- Job: a coloured trim across the front of a robot's base that lets three ultrasonic sensors see out.
- Datum: the middle of the strip's place, on the base's centreline.
- It lies in a round-ended pocket 304 mm wide, measured straight across, and 2.1 mm deep. The pocket is 30 mm high near its ends and 33 mm in the middle. The pocket's floor is curved to radius 277.9 about a vertical axis.
- Sonars, 16 mm round, stand behind it at 0 and 118 mm to each side, measured straight across.
- A bought wire-cloth grille, 53.8 x 21.8 mm with round ends, is set in ahead of each sonar, flush with the front.
- No load but wiping and the odd shoe.
- Needed: 500 a year.

The grilles leave little material: the ports are 22 mm high in a strip of 28, so only 3 mm remains above and below each. Aluminium sheet keeps such narrow webs through bending and knocks, and takes paint. It is laser cut flat, with its three 54 x 22 mm ports, then rolled to an outside radius of 280 mm and painted. It is rolled between a steel roll and a soft urethane one, which press the whole strip to one curve; three plain rolls would kink it at the ports, where only 6 of its 28 mm are left. No mould is needed.

The sheet is 2 mm thick, which brings its face level with the pocket's rim over a thin layer of adhesive. At 28 mm high and 300 mm across it has about 1 mm of play above and below near its ends, and 2 mm beyond each end, so paint and rolling errors do not jam it. The outer ports are turned 25 degrees round the curve, to sit ahead of the outer sonars. About 9 mm of strip is left beyond them.

The part in FreeCAD (millimetres):

```python
"""Sonar strip. The origin is on the axis of its curve, 280 mm behind the middle of its face; the front looks along -Y, and Z is up."""

import math
import FreeCAD as App
import Part
from FreeCAD import Vector

SIDES = (1, -1)  # the robot's left, then its right
PANE = 2
FRONT_R = 280
STRIP_HALF, BEIGE_STRIP = 150, (183, 28)  # middle, height
SONAR_X, GRILLE = 118, (54, 22)  # the outer sonars, and the open port ahead of each


def sin(angle):
    return math.sin(math.radians(angle))


def cos(angle):
    return math.cos(math.radians(angle))


def strip(height):
    """A round-ended strip that follows the base front, about the middle of that curve."""
    turn = math.degrees(math.asin(STRIP_HALF / FRONT_R) - height / 2 / FRONT_R)
    low = -height / 2
    wedge = Part.Face(Part.makePolygon([
        Vector(0, 0, low),
        Vector(-400 * sin(turn), -400 * cos(turn), low),
        Vector(400 * sin(turn), -400 * cos(turn), low),
        Vector(0, 0, low),
    ])).extrude(Vector(0, 0, height))

    ends = []
    r = (height - 0.02) / 2
    for s in SIDES:
        start = Vector(s * 250 * sin(turn), -250 * cos(turn), 0)
        end = Vector(s * 300 * sin(turn), -300 * cos(turn), 0)
        top = start + Vector(0, 0, r)
        tip = start + Vector(s * r * cos(turn), r * sin(turn), 0)
        bottom = start - Vector(0, 0, r)
        half_round = Part.Wire([
            Part.Arc(top, tip, bottom).toShape(),
            Part.LineSegment(bottom, top).toShape(),
        ])
        ends.append(Part.Face(half_round).extrude(end - start))

    base = Vector(0, 0, -height)
    ring = Part.makeCylinder(FRONT_R, 2 * height, base).cut(
        Part.makeCylinder(FRONT_R - PANE, 2 * height, base))
    return wedge.multiFuse(ends).removeSplitter().common(ring).removeSplitter()


GRILLE_TURNS = [math.degrees(math.asin(k * SONAR_X / FRONT_R)) for k in (-1, 0, 1)]


def sound_port():
    y = 10 - FRONT_R
    r = GRILLE[1] / 2
    x = GRILLE[0] / 2 - r
    slot = Part.Wire([
        Part.LineSegment(Vector(-x, y, -r), Vector(x, y, -r)).toShape(),
        Part.Arc(Vector(x, y, -r), Vector(x + r, y, 0), Vector(x, y, r)).toShape(),
        Part.LineSegment(Vector(x, y, r), Vector(-x, y, r)).toShape(),
        Part.Arc(Vector(-x, y, r), Vector(-x - r, y, 0), Vector(-x, y, -r)).toShape(),
    ])
    return Part.Face(slot).extrude(Vector(0, -15, 0))


part = strip(BEIGE_STRIP[1])
for turn in GRILLE_TURNS:
    part = part.cut(sound_port().rotated(Vector(0, 0, 0), Vector(0, 0, 1), turn))

result = part.removeSplitter()
Part.show(result)
```
